During assembly, the roof of an air shower is hoisted onto its cabinets. It weighs up to 45 kg and hangs by four lugs from slings that meet in one hook. Design the lug.

- It stands in the corner between the roof's floor sheet and an upright beam web, both 1 mm stainless. Heights are from the floor sheet, distances from the web.
- The web is 138 mm high. A cover later closes the roof 138 mm up, and the lug stays inside.
- Along the beam, 112 mm is free.
- It must take a shackle pin of up to 22 mm.
- Worst case: two lugs carry everything, with slings at 45°. Each then sees 220 N upward and 220 N sideways, of which 180 N acts along the beam.
- The thin sheets must not be torn locally.
- 1200 a year.

The load is small, but the sheets under it are thin, so the lug has to spread it. It is one piece of 3 mm stainless 304, laser-cut and bent once.

The plate stands square to the beam. Its straight edge gives a weld along the web up to 130 mm, 8 mm below the cover. A foot 120 mm long and 25 deep spreads the rest over the floor sheet. From a 60 mm wide head the outline slopes down to the foot's full length.

The 26 mm hole passes the 22 mm pin with play. It sits 30 mm from the web and 100 mm up, with 17 mm of metal toward the web and above, and more on the far side.

The pull along the beam is the worst, as it bends the plate across its thickness. Over the 30 mm to the web, on a strip 60 mm high, 180 x 30 / (60 x 3² / 6) gives 60 MPa, well below the yield of 304.

CAD program (build123d, mm):

```python
"""Lifting lug. The floor sheet is y = 0, with y up, and the web is x = 0; z runs along the beam."""

from build123d import *

DOUBLER_T = 3
LIFT_LUG_W, LIFT_LUG_H, LIFT_FOOT = 60, 130, 25
LIFT_HOLE = 26


def folded(points, t, r=None):
    """Section of a folded or spun sheet. The points run along one face, the metal lies to their left; r is the inside radius."""
    face = [Vector(p) for p in points]
    ways = [(b - a).normalized() for a, b in zip(face, face[1:])]
    lefts = [Vector(-w.Y, w.X) for w in ways]
    back = [p + (a + b) * (t / (1 + a.dot(b))) for p, a, b in zip(face, lefts[:1] + lefts, lefts + lefts[-1:])]
    with BuildSketch() as section:
        Polygon(*face, *back[::-1], align=None)
        for k in range(1, len(face) - 1):
            outer, inner = (face[k], back[k]) if ways[k - 1].cross(ways[k]).Z > 0 else (back[k], face[k])
            fillet(section.vertices().sort_by_distance(inner)[0], r or t)
            fillet(section.vertices().sort_by_distance(outer)[0], (r or t) + t)
    return section.sketch


bend = 2 * DOUBLER_T
with BuildPart() as part:
    with BuildSketch() as outline:
        Polygon((0, bend), (0, LIFT_LUG_H), (-LIFT_LUG_W, LIFT_LUG_H), (-2 * LIFT_LUG_W, LIFT_FOOT), (-2 * LIFT_LUG_W, bend), align=None)
        fillet(outline.vertices().sort_by_distance((-LIFT_LUG_W, LIFT_LUG_H))[0], LIFT_LUG_W / 2)
        with Locations((-LIFT_LUG_W / 2, LIFT_LUG_H - LIFT_LUG_W / 2)):
            Circle(LIFT_HOLE / 2, mode=Mode.SUBTRACT)
    extrude(amount=DOUBLER_T)
    extrude(Plane.YZ * folded([(0, LIFT_FOOT), (0, 0), (LIFT_FOOT, 0)], DOUBLER_T), 2 * LIFT_LUG_W, dir=(-1, 0, 0))

result = part.part
```
